Design one finger that serves as both left and right finger of a classroom gripper; 200 a year. It plugs into a holder with a 9.5 mm square hole, 12 mm deep and open at the back, with 0.4 mm chamfers at both ends. Take the middle of the holder's front face as datum. The finger's pivot is 29 mm behind it, and the gripper's middle plane lies 26 mm to one side when the finger points straight ahead. The holder swings from 7 degrees inward to 53 outward. The pair must hold a table-tennis ball, 40 mm in diameter and centred 37 mm ahead of the datum, and also close on thin objects. The finger presses with 1.4 N in use, and up to 2.7 N at stall. Pupils should be able to pull it out and try other shapes.

A flat claw, 9.55 mm thick, reaches 53 mm ahead of the holder and bends toward the middle, so that the two tips meet at about 6.6 degrees inward, just before the swing ends at 7. If the claw stopped 2 mm shorter on the same curves, the tips would still stand 1.8 mm apart at 7 degrees, and the pair couldn't hold a card or anything else thinner than that. Its gripping face is hollowed by about 4.5 mm along its length, and eight shallow grooves leave ribs that hold by their edges. Across its thickness the face dips 0.8 mm in a V. The ball touches both slopes, about 3.7 mm from the middle, which helps to keep it from rolling out upward or downward. The shape is symmetric about its mid-plane, so turning it over makes the other hand. The plug has two prongs with 0.35 mm barbs that click behind the hole, and a firm pull frees them. A window lightens the claw. I print it in PETG, lying flat, so that claw and prongs bend within the layers.

The model, in CadQuery:

```python
"""Finger. A claw with a window and a ribbed, hollow face toward -Y, on a barbed plug.
The origin is on the finger's pivot axis, 29 mm behind the middle of the holder's front face; X points ahead, and Z runs through the thickness.
"""

import cadquery as cq

PITCH = 26
PLUG = 9.55
PRONG_T = 2.2
BARB = 0.35
BARB_OUT = 1.6
LEAD_IN = 0.4
FORK_BACK = 17
FORK_FACE = 29
FINGER_RIBS, GROOVE_R, GROOVE_OUT = 8, 2, 1.2
VEE_DEPTH, VEE_HALF = 0.8, 4.2  # the ribs dip toward the middle of the face, and cradle a ball
CLAW_BACK, CLAW_NOSE, CLAW_TIP, CLAW_FACE, CLAW_HEEL, CLAW_THROAT = (55, 1.8), (82.2, -14.1), (80.5, -17.3), (59, -11.8), (40.5, -16.3), (37, -8.2)  # the tips of a pair meet at 6.6 degrees inward
CLAW_WINDOW = [(47, 0.8), (58, -2.6), (68, -9), (58, -8.3), (47, -9.6), (42.4, -4.4)]  # ends and middles of three arcs


def mirrored(side):
    """The corners of an outline that is symmetric about Y, from those of its right side."""
    return [*side, *[(-x, y) for x, y in reversed(side)]]


def barbed_plug(depth):
    """Two prongs that stand on z = 0; their barbs click into the far lead-in of a socket so deep, and a firm pull frees them"""
    side, tip, seat = PLUG / 2, depth + BARB_OUT, depth - LEAD_IN + 0.1
    return (
        cq.Workplane("XZ")
        .polyline(mirrored([(side, 0), (side, seat), (side + BARB, seat + BARB), (side + BARB, depth + 0.3), (side - 0.3, tip)]))
        .close()
        .extrude(side, both=True)
        .moveTo(0, tip + 0.4)
        .slot2D(2 * tip, PLUG - 2 * PRONG_T, 90)
        .extrude(PLUG, both=True, combine="cut")
    )


root = PLUG / 2 + 0.8
grooves = [(k + 1.1) / (FINGER_RIBS + 1.2) for k in range(FINGER_RIBS)]
face = cq.Edge.makeThreePointArc(cq.Vector(*CLAW_TIP), cq.Vector(*CLAW_FACE), cq.Vector(*CLAW_HEEL))
centres = []
for t in grooves:
    point, tangent = face.positionAt(t), face.tangentAt(t)
    centres.append((point.x - tangent.y * GROOVE_OUT, point.y + tangent.x * GROOVE_OUT))

base = cq.Workplane("XY", origin=(0, 0, -PLUG / 2))
claw = (
    base.moveTo(FORK_FACE, -root)
    .lineTo(FORK_FACE, root)
    .threePointArc(CLAW_BACK, CLAW_NOSE)
    .lineTo(*CLAW_TIP)
    .threePointArc(CLAW_FACE, CLAW_HEEL)
    .threePointArc(CLAW_THROAT, (FORK_FACE, -root))
    .close()
    .extrude(PLUG)
    .edges("|Z")
    .filter(lambda e: e.Center().y < -PLUG)
    .fillet(1)
)
ribs = cq.Workplane("XY", origin=(0, 0, -PLUG / 2)).pushPoints(centres).circle(GROOVE_R).extrude(PLUG)
window = (
    cq.Workplane("XY", origin=(0, 0, -PLUG / 2))
    .moveTo(*CLAW_WINDOW[0])
    .threePointArc(CLAW_WINDOW[1], CLAW_WINDOW[2])
    .threePointArc(CLAW_WINDOW[3], CLAW_WINDOW[4])
    .threePointArc(CLAW_WINDOW[5], CLAW_WINDOW[0])
    .close()
    .extrude(PLUG)
    .edges("|Z")
    .edges(">X")
    .fillet(0.6)
)
claw = claw.cut(ribs).cut(window)

heel_end = face.positionAt(1) + face.tangentAt(1) * 3
tip_end = face.positionAt(0) - face.tangentAt(0) * 3
gap = (
    cq.Workplane("XY", origin=(0, VEE_DEPTH, 0))
    .moveTo(*CLAW_TIP)
    .threePointArc(CLAW_FACE, CLAW_HEEL)
    .lineTo(heel_end.x, heel_end.y)
    .lineTo(CLAW_FACE[0], -PITCH)
    .lineTo(tip_end.x, tip_end.y)
    .close()
    .val()
)
gap_grooves = cq.Workplane("XY", origin=(0, VEE_DEPTH, 0)).pushPoints(centres).circle(GROOVE_R).vals()
for k in (-1, 1):
    slant = cq.Vector(0, -VEE_DEPTH, k * VEE_HALF).normalized() * PLUG
    for wire in [gap, *gap_grooves]:
        claw = claw.cut(cq.Workplane(obj=cq.Solid.extrudeLinear(wire, [], slant)))

socket = cq.Plane(origin=(FORK_FACE, 0, 0), xDir=(0, 1, 0), normal=(-1, 0, 0))
plug = barbed_plug(FORK_FACE - FORK_BACK).val().moved(socket.location)

result = claw.union(cq.Workplane(obj=plug))
```
